Batteries in a cart's steel tray must not slide toward its open ends, and this part blocks one end. From the tray's middle, the end faces of the last two blocks are 364 mm out, side by side over 520 mm. They are upright to a height of 217 mm, where their covers step out by 2 mm. The tray's walls are 530 mm apart, with a bend of 4.8 mm radius at the floor, and the floor is free for nearly 200 mm beyond the blocks. All eight blocks together weigh 248 kg and may push sideways with their full weight, 2.4 kN. The yearly need is 160.

An upright face with a foot behind it is all this job needs, and rolled angle has that shape already. It is sawn from 50.8 x 50.8 x 4.76 mm S235, so the only work is one cut to length.

At 480 mm it reaches across both rows of blocks and stays 25 mm clear of each wall, well outside the bend. The foot gives 50.8 mm on the tray's floor to weld along, on the side where there is room. The upright leg ends far below the blocks' covers, so it meets only their flat ends.

In the worst case the push acts at the leg's top edge, 46 mm above the foot: 2,430 N × 46/(480 × 4.76²/6) = 62 MPa. S235 takes that without a gusset.

The model, in CadQuery:

```python
"""Tray stop.

x runs along the angle from its middle, y outward and z up from the tray's floor.
y = 0 is the face toward the blocks; it stands 365 mm from the tray's middle, 1 mm clear of them.
"""

import cadquery as cq

ANGLE_LEG, ANGLE_T, ANGLE_L = 50.8, 4.76, 480

leg, t = ANGLE_LEG, ANGLE_T
stop = (
    cq.Workplane("YZ")
    .polyline([(0, 0), (leg, 0), (leg, t), (t, t), (t, leg), (0, leg)])
    .close()
    .extrude(ANGLE_L / 2, both=True)
)

result = stop
```
